Please design the lower side member of a welded steel cabinet frame. We need 400 a year, two per cabinet.

It closes the 1,500 mm gap between two corner posts. Measure from its middle. Four cross beams, 30 mm high, meet its inner face at −630, −140, 260 and 630 mm, flush above and below. Three uprights, 20 mm wide, stand on the inner edge of its top at −688, 140 and 688 mm. Outside them, the side panel's 19.5 mm deep bottom flange rests on the same top face. A foot plate is welded under the last 110 mm at each end. Two M5 pegs locate that panel, at ±600 mm and 11.5 mm in from the outer face.

The first two beams bring 200 N each from a chiller, and the middle upright at most 330 N. The hall is dusty, and the chiller may drip.

The neighbours set the height at 30 mm. The width follows from what stands on top: 20 mm of upright and 19.5 mm of panel flange, so 40 mm leaves half a millimetre of play.

Standard 40 × 30 × 3 box tube in S235 gives both, welds well to the frame and only needs sawing to 1,500 mm and drilling. Taken as resting on its ends, it sees about 179 N m under the middle upright. With a section modulus of 3,140 mm³, the rounded corners allowed for, that is 57 N/mm², far below the steel's 235.

A 3 mm wall is thin for an M5 thread, so the pegs get rivet nuts. Their 7 mm holes are countersunk to 8 mm, so that the thin heads lie flush under the panel. At 11.5 mm from the outer face they sit on the flat, clear of the tube's 5 mm corner. The tube is powder coated together with the frame against drips.

The model, in CadQuery:

```python
"""Side sill."""

import cadquery as cq

CAB_L = 1680
RIVET_NUTS = {5: (7, 11), 6: (9, 13), 8: (11, 16)}  # body and length, by thread


def both(v, centre=0):
    return centre - v, centre + v


def sawn(w, h, wall, length):
    bore = (
        cq.Workplane("XY")
        .box(length, w - 2 * wall, h - 2 * wall)
        .edges("|X")
        .fillet(2)
    )
    return cq.Workplane("XY").box(length, w, h).edges("|X").fillet(wall + 2).cut(bore)


def nut_holes(part, at, m, wall):
    """Holes for rivet nuts, sunk for their thin heads."""
    d = RIVET_NUTS[m][0]
    return part.faces(">Z").workplane().pushPoints(at).cskHole(d, d + 1, 90, depth=wall)


POST_SIDE = 90
RAIL_W = 40
SILL_H = 30
WALL = 3
GAP_L = CAB_L - 2 * POST_SIDE
PANEL_PEGS = both(600)
PEG_IN = 11.5


def make_side_sill():
    sill = sawn(RAIL_W, SILL_H, WALL, GAP_L)
    return nut_holes(sill, [(x, PEG_IN - RAIL_W / 2) for x in PANEL_PEGS], 5, WALL)


result = make_side_sill()
```
